The upper and lower skins of the drone's wing, each 0.5 mm thick, meet edge to edge along the leading edge, and there is nothing behind that seam. We want a backing that both skins are glued to and that lines their edges up.

With x aft from the wing joint and y outboard from the root, the leading edge runs through x −71 at the root, −56 at y 545, 6 at y 930 and 96 at y 1,075. The root fitting's face is at y 3 and the ribs begin 7 mm behind the leading edge. The upper skin's nose is nearly twice as deep as the lower one's. Glue takes 0.18 mm. Landings in stubble knock this edge. Each aircraft needs one a side, so 120 a year, preferably all alike.

The leading edge curves through nearly 170 mm, more and more sharply towards the tip. A straight batten would have to be forced round and would push the skins out of line. I cut the curve from 2 mm plywood instead, whose crossed grain keeps strength along the whole bend.

The strip is 5 mm from front to back, which leaves about 1 mm to the ribs. It runs from y 3.1 to 1,075, almost to the tip. Its front edge is set back for skin and glue, and a little more so that its lower corner just meets the curved skin. That is worked out for a strip lying 0.3 mm above the seam: the upper skin is deeper, so both corners then touch together.

The plate is flat and the same on both faces, so one laser outline turned over serves the other wing.

The part in FreeCAD (millimetres):

```python
"""Nose strip."""

import math
import FreeCAD as App
import Part
from FreeCAD import Vector

SKIN = 0.5
BOND = 0.1
WING_BOND = 0.18
THIN_PLY = 2
PANEL = 1090
ROOT_CHORD = 221
WING_TAIL = 150
TIP_RAKE = 10
CREST, EDGE = 0.32, 0.55  # thickest at this share of the chord; half the trailing edge
LOWER = (0.073, 0.47)
AILERON_SPAN = (406.5, 930)
TIP_RIB_Y = 932
NOSE_STRIP = 5
NOSE_STRIP_Z = 0.3
NOSE_STRIP_END = 1075
ROOT_RIB = 3


def plate(face, thickness):
    """Sheet of that outline, with its middle plane at Z = 0."""
    return face.translated(Vector(0, 0, -thickness / 2)).extrude(Vector(0, 0, thickness))


def steps(first, last, count):
    return [first + (last - first) * k / count for k in range(count + 1)]


def rise(ahead, chord, flank):
    """Height of a skin over the chord, that far ahead of the trailing edge: a flat wedge, a curve up to the crest, an elliptic nose."""
    slope, share = flank
    rear = (1 - CREST) * chord
    if ahead > rear:
        return rise(rear, chord, flank) * math.sqrt(1 - ((ahead - rear) / (chord - rear)) ** 2)
    return EDGE + slope * (ahead - max(ahead - rear * (1 - share), 0) ** 2 / (2 * share * rear))


def wing_chord(y):
    return ROOT_CHORD * (1 - (max(y, 0) / (PANEL + 3)) ** 2.6) ** 0.4


def wing_tail(y):
    return WING_TAIL + TIP_RAKE * (max(y - AILERON_SPAN[1], 0) / (PANEL - AILERON_SPAN[1])) ** 2


LINING = SKIN + WING_BOND


def nose_outline(chord, tail, flank, half, ys):
    """In plan: a strip that far over or under the chord, pushed forward until it meets the skin."""
    def front(y):
        nose, high = CREST * chord(y) - LINING, rise((1 - CREST) * chord(y), chord(y), flank) - LINING
        return tail(y) - chord(y) + LINING + nose * (1 - math.sqrt(1 - (half / high) ** 2))

    a = [Vector(front(y), y, 0) for y in ys]
    b = [p + Vector(NOSE_STRIP, 0, 0) for p in a]
    front_curve, back_curve = Part.BSplineCurve(), Part.BSplineCurve()
    front_curve.interpolate(a)
    back_curve.interpolate(b)
    return Part.Face(Part.Wire([
        Part.makeLine(a[0], b[0]),
        back_curve.toShape(),
        Part.makeLine(b[-1], a[-1]),
        front_curve.toShape(),
    ]))


REAR_SPAN = (ROOT_RIB + BOND, TIP_RIB_Y - THIN_PLY / 2 - BOND)

ys = [REAR_SPAN[0] + (NOSE_STRIP_END - REAR_SPAN[0]) * math.sin(a) / math.sin(1.4) for a in steps(0, 1.4, 24)]

result = plate(nose_outline(wing_chord, wing_tail, LOWER, THIN_PLY / 2 - NOSE_STRIP_Z, ys), THIN_PLY)
Part.show(result)
```
